In the frames of a stainless hospital rack, two 20 mm square tubes meet at each corner without touching, and this part joins them and seats a 25 mm post held by an M8 screw. From the post's axis one tube starts 12 mm away and the other 8.2 mm, both with centrelines 1.8 mm outboard, and at half the corners the two change places; a formed cover passes 12.5 mm outboard. The four lower ones also carry a foot with an 18 mm shank, 30 mm along one tube and 15 mm along the other, which may bear 375 N. The rack is wiped with disinfectant, and 1,600 of these are needed a year.

Since the tubes change places from corner to corner, the plate is symmetrical about its diagonal, and one piece fits all eight corners. Its legs reach 60 mm from the post's axis, which gives the tubes 48 and 52 mm to be welded along. A sloping edge between the legs leaves metal above the foot.

The outer edges lie 11.8 mm from the axis, inside the cover, and the corner is rounded about the post. The post's rim reaches 12.5 mm, so it overlaps one tube's end by 4.3 mm and the other's by 0.5 mm, which keeps the lever in the plate short.

The foot stands 6.8 mm inboard of a tube. With 375 N on it, 40 mm of 4 mm plate sees about 24 MPa. Laser-cut 304 welds to the stainless tubes and bears the disinfectant. The only hole is 9 mm, for the M8 screw.

CAD program (build123d, mm):

```python
"""Corner plate."""

import math
from build123d import *

CLEAR = {3: 3.4, 4: 4.5, 5: 5.5, 6: 6.6, 8: 9, 10: 11}
CORNER_T = 4
CORNER_LEG = 60
FRAME_RIM = 11.8


def level(z):
    return Plane.XY.offset(z)


def rounded(*corners):
    """A polygon of (x, y) or (x, y, radius) corners."""
    points, ends = [Vector(c[0], c[1]) for c in corners], []
    for k, p in enumerate(points):
        r = corners[k][2] if len(corners[k]) > 2 else 0
        a, b = (points[k - 1] - p).normalized(), (points[(k + 1) % len(points)] - p).normalized()
        half = math.acos(max(-1, min(1, a.dot(b)))) / 2
        ends.append((p + a * r / math.tan(half), p + (a + b).normalized() * (r / math.sin(half) - r), p + b * r / math.tan(half)) if r else (p, None, p))
    edges = []
    for (start, middle, end), after in zip(ends, ends[1:] + ends[:1]):
        if middle is not None:
            edges.append(Edge.make_three_point_arc(start, middle, end))
        edges.append(Edge.make_line(end, after[0]))
    face = Face(Wire(edges))
    return face if face.normal_at().Z > 0 else -face


def pads(plane, spots, d, height, mode=Mode.ADD):
    with BuildSketch(plane) as sketch:
        with Locations(*spots):
            Circle(d / 2)
    extrude(sketch.sketch, amount=height, mode=mode)


def holes(plane, spots, d, depth):
    pads(plane, spots, d, -depth, Mode.SUBTRACT)


r = FRAME_RIM
with BuildPart() as plate:
    extrude(rounded((-r, -r, r), (CORNER_LEG, -r, 2), (CORNER_LEG, r, 2), (r, CORNER_LEG, 2), (-r, CORNER_LEG, 2)), amount=CORNER_T)
    holes(level(CORNER_T), [(0, 0)], CLEAR[8], CORNER_T)

result = plate.part
```
